A robot's forearm has a metal beam down its middle and needs a cover for the rear half. Heights are from the output face of the roll drive at its upper end, on the forearm's axis. The beam has two pads facing backward, 2.5 mm behind the axis, at 30 and 68 mm down, each with a 3.4 mm through hole; its upper end is a disc 42 mm across. The front cover meets this one in the plane of the axis, and beyond the same holes it offers bosses for 2.9 mm screws. Above, the drive's 54 mm housing begins 7 mm over the datum and stands still while the forearm turns 110° each way. Below, a rubber hand begins at 104 mm, 38 mm wide. Expect knocks and falls; 6,000 a year for left and right arms alike.

Since the front half holds the threads, this half holds the screw heads. Two wells, 6.4 mm wide inside, run from the outer skin down to the beam's pads and end in a 2.5 mm floor. Each screw clamps that floor, the pad and the front cover together, so two screws hold both halves.

The shell is PC-ABS, 2 mm thick, drawn straight back with 1.5° of draft. It tapers from 55 mm across at the drive, in line with the housing, to a wrist of 32 x 38 mm at the hand. It stops about 1 mm short of both, and so turns under the housing without rubbing. The open ends have 0.8° of draft to let the tool part.

The outline is the same left and right of the axis, so one tool makes the covers for both arms. Its rim stands off the front half by 0.1 mm, which keeps the seam from binding.

CAD program (CadQuery, mm):

```python
"""Forearm back."""

import math
import cadquery as cq


def sin(degrees):
    return math.sin(math.radians(degrees))


def cos(degrees):
    return math.cos(math.radians(degrees))


def tan(degrees):
    return math.tan(math.radians(degrees))


WALL = 2  # of the moulded covers
COVER_DRAFT, END_DRAFT = 1.5, 0.8

# rows: z, half the width, depth, fullness; fullness 2 is an ellipse, 6 nearly square
FOREARM = ((-103, 16, 19, 2.3), (-70, 19.5, 21, 2.3), (-28, 25, 26, 2.2), (6, 27.5, 27.5, 2.1))
SECTIONS = 10


def half_section(z, half, high, fullness, mid, slope):
    """Half an outline, from the widest line over the crown and back, leaning in by the draft."""
    lean = slope * high
    rises = [sin(a) ** (2 / fullness) if 0 < a < 180 else 0 for a in range(181)]
    fine = [((half - lean * r) * math.copysign(abs(cos(a)) ** (2 / fullness), cos(a)), mid + high * r) for a, r in enumerate(rises)]
    run = [0]
    for p, q in zip(fine, fine[1:]):
        run.append(run[-1] + math.dist(p, q))
    between = []
    for k in range(1, 12):
        s = run[-1] * k / 12
        i = max(j for j, length in enumerate(run) if length <= s)
        t = (s - run[i]) / (run[i + 1] - run[i])
        between.append([p + (q - p) * t for p, q in zip(fine[i], fine[i + 1])])
    ways = [cq.Vector(-lean, way * high, 0).normalized() * (run[-1] / 12) for way in (1, -1)]
    points = [cq.Vector(x, y, z) for x, y in (fine[0], *between, fine[-1])]
    return cq.Edge.makeSpline(points, tangents=ways, parameters=list(range(13)), scale=False)


def evenly(rows, count):
    """Rows at even steps, on curves that pass through the given ones and never overshoot them."""
    steps = [math.hypot(b[0] - a[0], max(abs(v - u) for u, v in zip(a[1:3], b[1:3]))) for a, b in zip(rows, rows[1:])]
    rates = [[(v - u) / h for u, v in zip(a, b)] for a, b, h in zip(rows, rows[1:], steps)]
    slopes = [rates[0], *([2 * p * q / (p + q) if p * q > 0 else 0 for p, q in zip(a, b)] for a, b in zip(rates, rates[1:])), rates[-1]]
    out = []
    for i in range(count):
        s, k = i * sum(steps) / (count - 1), 0
        while k < len(steps) - 1 and s > steps[k]:
            s, k = s - steps[k], k + 1
        t, h = s / steps[k], steps[k]
        out.append([(1 + 2 * t) * (1 - t) ** 2 * a + t * (1 - t) ** 2 * h * p + t * t * (3 - 2 * t) * b + t * t * (t - 1) * h * q
                    for a, b, p, q in zip(rows[k], rows[k + 1], slopes[k], slopes[k + 1])])
    return out


def neighbours(rows):
    return [(rows[max(k - 1, 0)], rows[min(k + 1, len(rows) - 1)]) for k in range(len(rows))]


def laid(rows, wall=0):
    """All sections of a skin, or of the room inside that wall, which runs 1 past an open end."""
    rows = [[r[0], *(r[i] - wall * math.hypot(1, (b[i] - a[i]) / (b[0] - a[0])) for i in (1, 2)), r[3]]
            for r, (a, b) in zip(rows, neighbours(rows))]
    if wall:
        rows[0][0] -= 1
        rows[-1][0] += 1
    return evenly(rows, SECTIONS)


def body(wall=0):
    """The back half of the skin as a solid, or the room inside a wall, which reaches past the widest line."""
    rows = laid(FOREARM, wall)
    mid = -wall / 2
    outlines = []
    for (z, half, depth, fullness), (a, b) in zip(rows, neighbours(rows)):
        steep = math.hypot(1, (b[1] - a[1]) / (b[0] - a[0]))
        arc = half_section(z, half, depth - mid, fullness, mid, tan(COVER_DRAFT) * steep)
        line = cq.Edge.makeLine(cq.Vector(-half, mid, z), cq.Vector(half, mid, z))
        outlines.append(cq.Wire.assembleEdges([arc, line]))
    return cq.Workplane(obj=cq.Solid.makeLoft(outlines)).translate((0, SEAM, 0))


PAD_T = 5
FOREARM_TIES = ((0, -30), (0, -68))
SCREW, CLEAR = 3, 3.4
WELL_WALL, WELL_FLOOR, WELL_DRAFT = 1.4, 2.5, 0.6
SEAM = 0.1  # the back half stands off the front half


def well_cone(x, z, wall):
    """A screw's well: its outside for a wall of 0, its inside for 1."""
    r = SCREW + 0.2 + WELL_WALL * (1 - wall)
    tip = cq.Vector(x, PAD_T / 2 + WELL_FLOOR * wall, z)
    return cq.Workplane(obj=cq.Solid.makeCone(r, r + 50 * tan(WELL_DRAFT), 50, tip, cq.Vector(0, 1, 0)))


# the room inside the wall, less the wells that stand in it
room = body(WALL)
for x, z in FOREARM_TIES:
    room = room.cut(well_cone(x, z, 0))

cover = body().cut(room)

# screws from behind pass the wells
for x, z in FOREARM_TIES:
    cover = cover.cut(well_cone(x, z, 1))
cover = cover.cut(
    cq.Workplane("XZ", origin=(0, PAD_T / 2 - 1, 0))
    .pushPoints(FOREARM_TIES)
    .circle(CLEAR / 2)
    .extrude(-(WELL_FLOOR + 2))
)

# both ends are cut off with draft
low, high = FOREARM[0][0] + 0.1, FOREARM[-1][0] - 0.1
ends = (
    cq.Workplane("YZ")
    .polyline([(y, z - way * y * tan(END_DRAFT)) for y, z, way in ((-5, low, -1), (40, low, -1), (40, high, 1), (-5, high, 1))])
    .close()
    .extrude(40, both=True)
)

result = cover.intersect(ends)
```
